A dozer blade hangs on two arms, each of which swings 20° up and down about a fixed cross pin of 24.75 mm diameter. Design the bearing between arm and pin. The arm is a box tube 50 mm wide with 4 mm walls, and its end is rounded to a 28 mm radius about the pin. It moves between two fixed plates 56 mm apart. The lift cylinder can load each pivot with 16 kN. Movement is slow and there is mud everywhere. With two per machine, 600 are needed a year.

The arm's own walls would be a poor bearing: 16,000 / (25 × 8) = 80 MPa on two 4 mm edges, in grit. A full-width bush brings that down to 16,000 / (24.75 × 54) = 12 MPa.

It is a ring turned from S355 bar, cross-drilled for grease and welded into the arm. The bore is 25 mm, which leaves the pin 0.25 mm of play. The outside is 40 mm, so the wall is 7.5 mm, and 8 mm of the arm's rounded end remains round it.

The length is 54 mm. That stands 2 mm proud of the arm on each side, enough for a small weld, and leaves 1 mm to each fixed plate. The ends have 1 mm chamfers. Slow as the movement is, dry steel on steel at 12 MPa wears fast in grit, and a worn bush has to be cut out. So one side of the wall is drilled through at mid-length and tapped M6 for a grease nipple. The bush is welded in with this hole facing straight out of the arm's rounded end, which is open there, between its side walls. The nipple goes in after painting, and the 7.5 mm wall keeps a short one clear of the pin.

The model, in CadQuery:

```python
"""Arm bush."""

import cadquery as cq

PIN_D = 25
ARM = (50, 80, 4)

bush = (
    cq.Workplane("XY")
    .circle(40 / 2)
    .circle(PIN_D / 2)
    .extrude(ARM[0] + 4)
    .edges("%CIRCLE")
    .chamfer(1)
)

# tapped M6 for a grease nipple
nipple_hole = (
    cq.Workplane("YZ", origin=(0, 0, (ARM[0] + 4) / 2))
    .circle(6 / 2)
    .extrude(-25)
)

result = bush.cut(nipple_hole)
```
